- Two of these face each other, one on a sliding drive plate and one on a fixed carriage plate. A threaded stud between them sets a pinion's backlash.
- Needed: 80 a year.
- Datum: the plate's top under the lug's middle.
- Fixing threads in both plates: M8, 46 apart, on a line across the stud.
- Stud: M12, its axis 20 above the datum, with a nut (18 across flats, 10.8 thick) on each side of each lug.
- The lugs' middles are 60 apart in mesh. Both inner nuts must fit between them, with room to turn.
- Load: up to 3.4 kN along the stud, if the drive plate's own screws are loose.
- Indoors, some oil, grinding dust.

A plain block is enough: S355 flat bar of 25 × 35, sawn to 70 and drilled. At 80 a year a folded or welded bracket would only add steps.

The thickness along the stud is a compromise. At 25 mm the gap between the lugs is 35. Two nuts take 21.6 of it and leave 13 for turning them. The same 25 mm is the foot that resists tipping: 3.4 kN at 20 high, over half the foot, is 3.4 × 20/12.5 = 5.4 kN, or 2.7 kN on each M8.

The stud's hole is 13.5, so the stud needn't line up exactly with both plates. It passes midway between the two 9 mm screw holes with almost 12 mm of steel on either side. A height of 35 leaves 8 mm above it. The lug is blackened.

The part in FreeCAD (millimetres):

```python
"""Mesh lug."""

import FreeCAD as App
import Part
from FreeCAD import Vector

LUG = (70, 25, 35)
LUG_SCREWS = 46
LUG_ROD_Z = 20
CLEAR = {5: 5.5, 6: 6.6, 8: 9, 10: 11, 12: 13.5, 16: 17.5, 20: 22}


def grid(dx, dy, x=0, y=0):
    """The corners of a rectangle about x, y; two points if one side is 0."""
    return sorted({(x + i * dx / 2, y + j * dy / 2) for i in (-1, 1) for j in (-1, 1)})


length, width, height = LUG
lug = Part.makeBox(length, width, height, Vector(-length / 2, -width / 2, 0))
holes = [
    Part.makeCylinder(CLEAR[8] / 2, height + 2, Vector(x, y, -1))
    for x, y in grid(LUG_SCREWS, 0)
]
holes.append(
    Part.makeCylinder(
        CLEAR[12] / 2, width + 2, Vector(0, -width / 2 - 1, LUG_ROD_Z), Vector(0, 1, 0)
    )
)
lug = lug.cut(holes)

result = lug
Part.show(result)
```
